Four battery leads enter a drone's body under its upper plate. Crews pull on them at every battery change, and that pull must not reach the connections inside.

Needed: a piece that works in pairs, one above the leads and one below.

1. The leads are 6 mm across, with a soft rubber sheath, and run side by side, square to a row of three 3.4 mm holes in the 2 mm plate.
2. From the first hole, the others lie at 36 and 54 mm, and the leads at 9, 18, 27 and 45 mm.
3. Hold a lead against a 50 N hand pull without cutting its sheath.
4. Leads are red and black, at 44 V: nothing conductive against them.
5. Room: 9 mm to either side of the row of holes, 20 mm down from the plate.
6. 200 pieces a year.

The pair has to squeeze four soft leads evenly and insulate them. Each piece is a bar 62 mm long, 8 wide and 6.5 high with four half-round grooves. It is alike on both sides of its long middle line, so the same piece turned over makes the other half.

The grooves form 5.6 mm holes when the pair closes. That squeezes each 6 mm lead by 0.4 mm, and the bars meet before the sheath is crushed. Whether this holds 50 N is to be tested. Sharp groove edges could cut the soft sheath when a crew pulls. They are therefore rounded, by 0.5 mm at both ends and by 0.8 mm along the joint, where the squeezed sheath bulges between the bars. Of each groove's 8 mm, 7 mm still squeeze in full.

Three M3 bolts use the plate's holes, with three leads between the first two and one between the last two. Neighbouring grooves keep 2 mm of flat between them where the bars meet, and 3.7 mm of material remains behind each, 3.2 mm at its ends.

PA12 insulates and is tough. Sintered from powder, it needs no tool for 200 small pieces a year.

The model, in build123d:

```python
"""Cord grip. One half; the two squeeze the pack leads by 0.4.

Drawn as the upper half: the first hole is at x = -95, the halves meet at z = 0, and the plate lies on top, at z = 6.5.
"""

from build123d import *

M3 = 3.4
PACK_LEAD_D = 6
GRIP = (8, 6.5)
GRIP_LEADS = (-77, -86, -50, -68)
GRIP_BOLTS = (-95, -59, -41)
GRIP_EDGES = (0.8, 0.5)  # rounding of the grooves along the joint and at their ends, to spare the leads' sheaths
BACK = Rot(-90, 0, 0)
HIGH = (Align.CENTER, Align.CENTER, Align.MAX)


def drill(d, depth, *places):
    """Holes from each place down its -z."""
    with Locations(*places):
        Cylinder(d / 2, depth, align=HIGH, mode=Mode.SUBTRACT)


width, height = GRIP
with BuildPart() as grip:
    with BuildSketch():
        with Locations(((GRIP_BOLTS[0] + GRIP_BOLTS[-1]) / 2, 0)):
            SlotCenterToCenter(GRIP_BOLTS[-1] - GRIP_BOLTS[0], width)
    extrude(amount=height)
    drill(PACK_LEAD_D - 0.4, width, *[Pos(x, width / 2, 0) * BACK * Rot(0, 0, 90) for x in GRIP_LEADS])  # turned, so that no cylinder's seam lies on the joint
    fillet(grip.edges().filter_by(Axis.Y), GRIP_EDGES[0])
    # The rounding at the ends runs on round the joint's outer edge
    fillet([e for e in grip.edges().filter_by(GeomType.CIRCLE) if abs(e.radius - (PACK_LEAD_D - 0.4) / 2) < 0.01], GRIP_EDGES[1])
    drill(M3, height, *[Pos(x, 0, height) for x in GRIP_BOLTS])

result = grip.part
```
